- Keep spray out of a drone's speed-controller tray, between the cast tray and its lid.
- Datum: the motor's axis; x runs outward along the arm.
- Tray rim and lid share one outline: x -80 to 46, y ±36, corner radius 9. The tray's wall is 2.2 mm thick.
- Metal stops hold the two faces 1 mm apart.
- The stops are 8 mm feet at (±30, ±29.5).
- Three motor leads, 4.4 mm in diameter, pass through the lid at x 39.5, y -8, 0 and 8. Water must not follow them.
- Three 13 mm capacitors stand up through the gap at x -67, y -14, 0 and 14.
- The lid comes off for repairs, and the gasket should stay with it.
- 12,000 a year.

With the gap fixed at 1 mm, thickness is the main choice. Closed-cell EPDM sponge of 1.5 mm is squeezed by a third: enough to follow two castings, with little force on the lid. Solid rubber would need far more force. Self-adhesive sheet stays on the lid and is cut in one stroke of a steel-rule die.

The outline is the lid's own. A window from x -76 to 33 and y ±22.5 clears the capacitors by 2 mm or more at the sides. It leaves 4 mm of sponge over the narrow end wall, and broad bands elsewhere for feet and leads.

The foot holes are 8 mm, closing round the feet. The lead holes are 4 mm, 0.4 mm under the leads, so the sponge grips each one. At least 3 mm remains between a foot's hole and the window.

CAD program (CadQuery, mm):

```python
"""Lid gasket. It is stuck under the lid, and closes round the feet and the phase leads."""

import cadquery as cq

TRAY_X = (-80, 46)
TRAY_HALF = 36
TRAY_R = 9
LID_GASKET_T = 1.5
LID_WINDOW = (-76, 33, -22.5, 22.5, 3)
FOOT_D = 8
PHASE_D = 4.4
PHASE_HOLES = [(39.5, y) for y in (-8, 0, 8)]
MOUNT_SCREWS = [(x, y) for x in (-30, 30) for y in (-29.5, 29.5)]


def oblong(x0, x1, y0, y1, radius):
    return (
        cq.Workplane("XY")
        .center((x0 + x1) / 2, (y0 + y1) / 2)
        .rect(x1 - x0, y1 - y0)
        .extrude(LID_GASKET_T)
        .edges("|Z")
        .fillet(radius)
    )


foot_holes = cq.Workplane("XY").pushPoints(MOUNT_SCREWS).circle(FOOT_D / 2).extrude(LID_GASKET_T)
phase_holes = cq.Workplane("XY").pushPoints(PHASE_HOLES).circle((PHASE_D - 0.4) / 2).extrude(LID_GASKET_T)

gasket = (
    oblong(*TRAY_X, -TRAY_HALF, TRAY_HALF, TRAY_R)
    .cut(oblong(*LID_WINDOW))
    .cut(foot_holes)
    .cut(phase_holes)
)

result = gasket
```
